A scaffold coupler's jaw swings on this piece, which passes through two jaw cheeks and the lug between them. The cheeks are 6.5 mm thick with 10.3 mm holes, and the lug is 11.4 mm thick with a 10.5 mm hole and 0.8 mm of air on either side; the cheeks' outer faces are 26 mm apart on the hole's axis, each leans 5 degrees from square so that they spread apart toward one side, and each is flat for 16 mm across. The lug pulls with 17 kN when the clamp is tight, the joint must never come apart outdoors, and a million a year are closed on benches that can only deform unhardened steel.

Bending governs here, more than shear. The 10 mm shank sees 17,000 / (2 × 78.5) = 108 MPa in double shear, but a moment of 17 × (11.4 + 4 × 0.8 + 2 × 6.5) / 8 = 59 N m. Soft wire would bend, and hardened wire can't be closed. I use 23MnB4 cold-drawn to a yield of 500 MPa, which goes fully plastic at 500 × 10³ / 6 = 83 N m. Its surface starts to yield at about 49 N m, so it yields a little at full load and has to be tested.

The rivet is cold headed, zinc plated, pushed through and set at the far end. Both heads are 13 mm across, inside the cheeks' flats. The made head is domed and 4 mm high, the set one 3 mm. They bed on the leaning faces, so each underside is tilted 5 degrees from square to the shank. The heads hold the cheeks, and the lug turns on the shank in its looser hole.

CAD program (CadQuery, mm):

```python
"""Hinge rivet. As set: both heads have bedded on the drafted cheeks, which widen toward +y."""

from math import radians, tan
import cadquery as cq

LEAST_DRAFT = 5
EDGE_R = 1.5
GRIP = 26
RIVET_D = 10
RIVET_HEAD_D, RIVET_HEAD_H, RIVET_HEAD_R, RIVET_TAIL_H = 13, 4, 3.5, 3


def slope(height, angle):
    return height * tan(radians(angle))


rivet = cq.Workplane("XY").cylinder(GRIP + RIVET_TAIL_H, RIVET_D / 2)
for side, end, height, radius in (
    (-1, "<Z", RIVET_HEAD_H, RIVET_HEAD_R),
    (1, ">Z", RIVET_TAIL_H, EDGE_R),
):
    cheek = cq.Plane(
        origin=(0, 0, side * GRIP / 2),
        xDir=(1, 0, 0),
        normal=(0, -slope(1, LEAST_DRAFT), side),
    )
    head = (
        cq.Workplane(cheek)
        .circle(RIVET_HEAD_D / 2)
        .extrude(height)
        .faces(end)
        .edges()
        .fillet(radius)
    )
    rivet = rivet.union(head)

result = rivet
```
